Needed: the piece that closes a strain wave gear on its input side and carries the motor's plate.

Datum: the rear face of the fixed gear ring; plus is toward the motor.
- Gear ring: 50 mm outside, 6 mm wide. The housing in front covers its first 3 mm. Six M3 × 20 screws on a 44 mm circle pass through it into threads up to 7.5 mm deep.
- The flexing cup ends at the datum; its moving rim needs 38.2 mm of room.
- The input hub, 14.6 mm across, reaches to +4.
- Motor plate: 56 mm square, seated at +13, with a 35.99 mm spigot 2 mm long and a 32 mm boss reaching 5.5 mm in. Its four M4 screws stand on a 46 mm square.
- The clamped gear ring must hold 18 N m at peak. The motor weighs 0.6 kg and overhangs 106 mm.
- Grease must not leak.
- 36 a year.

Gear ring and motor must be in line, or the input runs out of true. I mill the adapter from 6061 plate and bore both registers, 50 mm for the ring and 36 mm for the plate's spigot, in the first set-up.

The outline follows the motor plate, 56 mm square. Its corners give the M4 threads a place outside the 50 mm ring. A 2.7 mm skirt reaches over the ring and stops 0.3 mm short of the housing, so the screws press on the ring itself; liquid gasket seals the faces.

The 13 mm depth holds the hub's 4 mm and the boss's 5.5 mm with 3.5 mm between them. The M3 heads sit on seats 5 mm below the motor plate's face, which leaves 20 − 8 − 6 = 6 mm of screw in the housing's thread.

A 36 mm bore alone would crowd the cup's moving rim, so its mouth is opened to 38.2 mm for the first 1 mm.

The model, in CadQuery:

```python
"""Gear adapter."""

import cadquery as cq

CLEAR = {3: 3.4, 4: 4.5, 5: 5.5, 6: 6.6}
COUNTERBORE = {3: 6, 4: 8, 6: 11}
EASE = 0.3
CUP_ROOM = 38.2
GEAR_D = 50
GEAR_PCD = 44
GEAR_SCREWS = 6
ADAPTER_W, ADAPTER_R, ADAPTER_T, ADAPTER_SKIRT, ADAPTER_BORE, ADAPTER_SEAT, ADAPTER_HOLES = 56, 4, 13, 2.7, 36, 5, 46
ADAPTER_RELIEF = 1  # room for the flexspline's rim, whose teeth the wave generator pushes outward

adapter = (
    cq.Workplane("XY", origin=(0, 0, -ADAPTER_SKIRT))
    .rect(ADAPTER_W, ADAPTER_W)
    .extrude(ADAPTER_SKIRT + ADAPTER_T)
    .edges("|Z")
    .fillet(ADAPTER_R)
)
adapter = (
    adapter.faces("<Z")
    .workplane(origin=(0, 0, 0))
    .hole(GEAR_D, ADAPTER_SKIRT)
    .faces("<Z")
    .workplane(origin=(0, 0, 0))
    .hole(CUP_ROOM, ADAPTER_SKIRT + ADAPTER_RELIEF)
)
adapter = (
    adapter.faces(">Z")
    .workplane(origin=(0, 0, 0))
    .cskHole(ADAPTER_BORE, ADAPTER_BORE + 2 * EASE, 90)
    .polarArray(GEAR_PCD / 2, 0, 360, GEAR_SCREWS)
    .cboreHole(CLEAR[3], COUNTERBORE[3], ADAPTER_SEAT)
    .rarray(ADAPTER_HOLES, ADAPTER_HOLES, 2, 2)
    .hole(4)
)

result = adapter
```
